A cable tower on an indoor robot has a service opening in its back, 46 mm wide and 120 mm high, which needs a removable cover that also carries a cable clamp on its inner side. Measured from the opening's centre, the flat pad around it is 60 x 148 mm with M4 threads at ±18 mm across and ±67 mm up and down, and the clamp is drawn on by two M4 screws from outside, at ±16.5 mm across and 42 mm below centre. The clamp only steadies a 21 mm cable bundle against twist and light pull; 500 covers are needed a year.

The load is small and the pad is flat, so a flat sheet does the job. I use 1.5 mm DC01 steel, laser cut and powder coated; it needs no tool and no bend.

The outline is 58 x 146 mm with 4 mm corners. That keeps it just inside the pad's edge all round, so a small error in the casting does not leave the sheet overhanging. It still overlaps the opening by 6 mm at each side and 13 mm above and below.

All six holes are 4.5 mm, clear for M4. Four hold the cover to the tower. The other two let the clamp's screws pass from outside, so the clamp can be closed on the bundle before the cover goes on, and both come away together.

The model, in CadQuery:

```python
"""Tower cover, seen from outside: y is the height above the robot's foot, with the opening's centre at y = 292, and z = 0 lies on the pad."""

import cadquery as cq

CLEAR = {3: 3.4, 4: 4.5, 5: 5.5, 6: 6.6, 8: 9, 10: 11}


def either(value, middle=0):
    return (middle - value, middle + value)


SERVICE_Z = (232, 352)
SERVICE_PAD = 14
SERVICE_PAD_HALF = 30
CLAMP_SCREWS = 16.5
TOWER_CLAMP_Z = 250
DOOR_T = 1.5
SERVICE_TAPS = [(x, z) for z in (SERVICE_Z[0] - SERVICE_PAD / 2, SERVICE_Z[1] + SERVICE_PAD / 2) for x in either(18)]

result = (
    cq.Workplane("XY", origin=(0, sum(SERVICE_Z) / 2, 0))
    .box(
        2 * (SERVICE_PAD_HALF - 1),
        SERVICE_Z[1] - SERVICE_Z[0] + 2 * (SERVICE_PAD - 1),
        DOOR_T,
        centered=(True, True, False),
    )
    .edges("|Z")
    .fillet(4)
    .faces(">Z")
    .workplane(origin=(0, 0, 0))
    .pushPoints(SERVICE_TAPS + [(x, TOWER_CLAMP_Z) for x in either(CLAMP_SCREWS)])
    .hole(CLEAR[4])
)
```
